A small shaker lifts a foot at top speed unless weight is added low down, left and right of its drive. Each side needs at least 0.4 kg. Positions are from the motor axis, heights from the steel plate that the ballast stands on.

- The plate has M4 threads at (±48, 4) and (±36, 28).
- Pillars of 22 mm diameter, 22 mm high, stand at (0, 39) and (±33.8, −19.5).
- Case posts, up to 11 mm thick, stand at (±60, ±27).
- A counterweight sweeps 26.5 mm radius, 21.5 to 27.5 mm up.
- A carrier circles 30 mm up and is already in place, so the ballast comes in from the side.
- The housing wall is 63 mm out at the sides.
- Indoor use, occasional damp.
- 6,000 a year, for both sides together.

The need is mass in an awkward gap, so I fill the gap with steel. S235, laser-cut from 25 mm plate and zinc-plated, gives 0.44 kg from a flat outline.

At 25 mm high it leaves 5 mm under the carrier, whose arms stay beside the two M4 screws. The inner edge follows a 28 mm radius, 1.5 mm outside the counterweight's sweep. A round-ended notch fits the pillar with 0.4 mm of play and is open towards the motor, so the block slides in sideways under the carrier. Two bites in the outer edge clear the case posts.

Every cut runs straight through and both faces are alike. Turned over, the same piece therefore fits the opposite side, and one part number covers both. The two 4.5 mm screw holes are drilled in a jig, because they are small for so thick a plate. Outside corners are rounded to 2 mm for handling.

The model, in build123d:

```python
"""Side ballast."""

from build123d import *

CLEAR_4 = 4.5
POSTS = [(x, y) for x in (-60, 60) for y in (-27, 27)]
POST_D = 10.5
IDLERS = [(p.position.X, p.position.Y) for p in PolarLocations(39, 3, 90)]
WEIGHT_R = 26.5
PILLAR_D = 22
SIDE_X, SIDE_Y, SIDE_T, SIDE_R = (12, 61), (-34, 42), 25, 2
SIDE_ROOM, SIDE_PLAY = WEIGHT_R + 1.5, 0.4
SIDE_SCREWS = [(48, 4), (36, 28)]

(left, right), (near, far), corner = SIDE_X, SIDE_Y, (Align.MIN, Align.MIN)
(pillar_x, pillar_y), (post_x, post_y) = IDLERS[-1], POSTS[-1]
pillar_r, post_r = PILLAR_D / 2 + SIDE_PLAY, POST_D / 2 + 1.5
with BuildPart() as ballast:
    with BuildSketch() as outline:
        with Locations((left, near)):
            Rectangle(post_x - post_r - left, far - near, align=corner)
        with Locations((left, -post_y)):
            Rectangle(right - left, 2 * post_y, align=corner)
        with Locations(*POSTS):
            Circle(post_r, mode=Mode.SUBTRACT)
        Circle(SIDE_ROOM, mode=Mode.SUBTRACT)
        SlotCenterPoint((0, pillar_y), (pillar_x, pillar_y), 2 * pillar_r, mode=Mode.SUBTRACT)  # slides in against a pillar
        offset(amount=-SIDE_R)
        offset(amount=SIDE_R)  # rounds the outside corners
    extrude(amount=SIDE_T)
    with Locations(*SIDE_SCREWS):
        Hole(CLEAR_4 / 2)

result = ballast.part
```
